The wheels inside the rubber tracks of a 240 kg robot run in pairs, one on each side of a narrow frame, and turn together on this part.

All positions are from the middle of the pair:
- Two ball bearings, 15 x 32 x 9 mm, sit in the frame's hub from 18 to 27 mm out on each side.
- Each wheel has a 15 mm bore that runs from 27 to 54 mm, and its rim's middle is 44 mm out.
- A cap clamps each wheel from outside with a central M8 screw, which enters about 16 mm below the wheel's face.
- Normal load is 300 N a pair. A bump can put 2.4 kN on one wheel.

Mud and water reach the ends. 120 a year; wheels must come off with a hand tool.

Since both wheels turn with it, the load bends this axle to and fro at every turn. The worst place is at a bearing: 2,400 N x (44 - 22.5) mm = 52 N m, which in a solid 15 mm section gives about 160 MPa. C45 bears that in a rare bump; in normal running it is about 10 MPa.

It is turned from bar in two chuckings. A collar of 18 mm, 36 mm long, stands between the bearings. Each inner ring is clamped between that collar and the wheel, so no nuts or circlips are needed.

The ends stop at 53.5 mm, half a millimetre inside the wheel's face. The cap therefore presses on the wheel and not on the axle. The M8 threads are 20 mm deep, and their core holes end outside the bearings, so the most loaded section stays solid. Zinc plating keeps rust off the ends.

The part in CadQuery (millimetres):

```python
"""Axle."""

import cadquery as cq

PITCH = {2: 0.4, 2.5: 0.45, 3: 0.5, 4: 0.7, 5: 0.8, 6: 1, 8: 1.25, 12: 1.75}
BEARINGS = {"6002": (15, 32, 9), "6205": (25, 52, 15), "6701": (12, 18, 4), "6703": (17, 23, 4), "6802": (15, 24, 5), "6804": (20, 32, 7), "9008": (90, 106, 8)}
HUB_HALF = 27
AXLE_D = 15
WHEEL_OUT = 57
WHEEL_DISH = 3


def sleeve(outer, z0, z1, edge):
    return (
        cq.Workplane("XY", origin=(0, 0, (z0 + z1) / 2))
        .cylinder(z1 - z0, outer / 2)
        .edges("%CIRCLE")
        .chamfer(edge)
    )


def end_thread(body, end, d, depth):
    """A blind thread has its core hole three pitches deeper."""
    return body.faces(end).workplane().cboreHole(d - PITCH[d], d, depth, depth + 3 * PITCH[d])


AXLE_HALF = WHEEL_OUT - WHEEL_DISH - 0.5

shoulder = HUB_HALF - BEARINGS["6002"][2]
axle = sleeve(AXLE_D, -AXLE_HALF, AXLE_HALF, 0.6).union(sleeve(AXLE_D + 3, -shoulder, shoulder, 0.3))
for end in ("<Z", ">Z"):
    axle = end_thread(axle, end, 8, 20)

result = axle
```
